The upper half of a helicopter's swashplate turns with the rotor at 1,300 rpm and passes lift and tilt to the blades. Its datum is the centre of a spherical bearing, 26 mm outside and 9 mm wide, which slides on the 15 mm mast and lets the ring tilt 9°. A ball bearing of 30 mm bore, between 8.5 and 15.5 mm below the datum, carries the still half and must not drop off. Two pitch links have 9 mm wide balls centred 38 mm out on one diameter, on radial M3 screws. Two drive links have theirs 34 mm out on the crossing diameter and 10 mm off it, one to each side, on M3 screws square to that diameter. Stalled servos can put 290 N on each pitch link. It works in spray and dust; 150 a year.

Two bearings must share one axis, so both seats belong in one piece of 7075, turned first and then milled to its cross shape.

The plate is 9 mm thick, as deep as the spherical bearing, which is pressed in from above onto a shoulder. Below it a spigot carries the ball bearing, and a retaining ring in a 0.8 mm groove keeps that on. The spigot's bore is 24.5 mm. At 9° of tilt its lower edge still clears the mast by about 1.8 mm.

The pitch arms are 8 mm wide and end at 33.5 mm, where half a ball's width brings the centre to 38. A link's 290 N acts 20 mm beyond the round body: 5,800 / 108 = 54 MPa, which is low for this alloy. The lugs for the drive links are 11 mm wide, and half of that plus half a ball makes the 10 mm offset. Rounded roots join arms and lugs to the body.

The model, in CadQuery:

```python
"""Turning ring. Holds the uniball, which turns with the mast and only slides on it. Pitch links stand on the y axis, drive links (followers) beside the x axis."""

import cadquery as cq

PITCH = {2.5: 0.45, 3: 0.5, 4: 0.7, 5: 0.8, 6: 1.0, 8: 1.0, 10: 1.0}  # M8 and M10 are fine threads
LEAD_IN = 0.3
B6806 = (30, 42, 7, 34)
SLIP = 0.03
TIGHT = 0.01
BALL_W = 9
PITCH_ARM = 38
FOLLOWER_BALL_R = 34
UNIBALL = (22, 26, 12, 9)  # ISO 12240 series E, size 15: sphere, outside, widths
SWASH_ARM_W = 8
FOLLOWER_LUG_W = 11
SWASH_BEARING_Z = -15.5
SPIGOT_END = -18
CIRCLIP_GROOVE = (29, 0.8)

SWASH_PLATE = UNIBALL[3] / 2
SHOULDER_Z = SWASH_BEARING_Z + B6806[2]

reach = PITCH_ARM - BALL_W / 2

# plate with its arms and lugs
lugs = (
    cq.Workplane("XY")
    .box(2 * FOLLOWER_BALL_R + 8, FOLLOWER_LUG_W, 2 * SWASH_PLATE)
    .edges("|Z")
    .fillet(1)
)
part = (
    cq.Workplane("XY")
    .cylinder(2 * SWASH_PLATE, 18)
    .union(cq.Workplane("XY").box(SWASH_ARM_W, 2 * reach, 2 * SWASH_PLATE))
    .union(lugs)
    .edges("|Z")
    .filter(lambda e: e.Center().Length < 19)
    .fillet(7)
)

# spigot and the shoulder for its bearing
shoulder = (
    cq.Workplane("XY", origin=(0, 0, SHOULDER_Z))
    .circle(33.6 / 2)
    .extrude(1 - SWASH_PLATE - SHOULDER_Z)
    .faces("<Z")
    .edges()
    .chamfer(LEAD_IN)
)
spigot = (
    cq.Workplane("XY", origin=(0, 0, SPIGOT_END))
    .circle((B6806[0] + TIGHT) / 2)
    .extrude(SHOULDER_Z - SPIGOT_END)
)
part = part.union(shoulder).union(spigot)

# bore and uniball seat, with their lead-ins
part = (
    part.faces(">Z")
    .workplane(origin=(0, 0, 0))
    .cboreHole(24.5, UNIBALL[1] - SLIP, UNIBALL[3])
)
part = part.faces("<Z").edges().chamfer(LEAD_IN)
part = (
    part.faces(">Z")
    .edges(cq.selectors.NearestToPointSelector((0, 0, SWASH_PLATE)))
    .chamfer(LEAD_IN)
)

# circlip groove
part = part.cut(
    cq.Workplane("XY", origin=(0, 0, SWASH_BEARING_Z))
    .circle(B6806[1] / 2)
    .circle(CIRCLIP_GROOVE[0] / 2)
    .extrude(-CIRCLIP_GROOVE[1])
)

# blind M3 threads in the arms, drilled three pitches deeper
for end in (">Y", "<Y"):
    part = (
        part.faces(end)
        .workplane(origin=(0, 0, 0))
        .cboreHole(3 - PITCH[3], 3, 8.5, 8.5 + 3 * PITCH[3])
    )

# follower holes
part = part.cut(
    cq.Workplane("XZ")
    .pushPoints([(-FOLLOWER_BALL_R, 0), (FOLLOWER_BALL_R, 0)])
    .circle(3 / 2)
    .extrude(FOLLOWER_LUG_W, both=True)
)

result = part
```
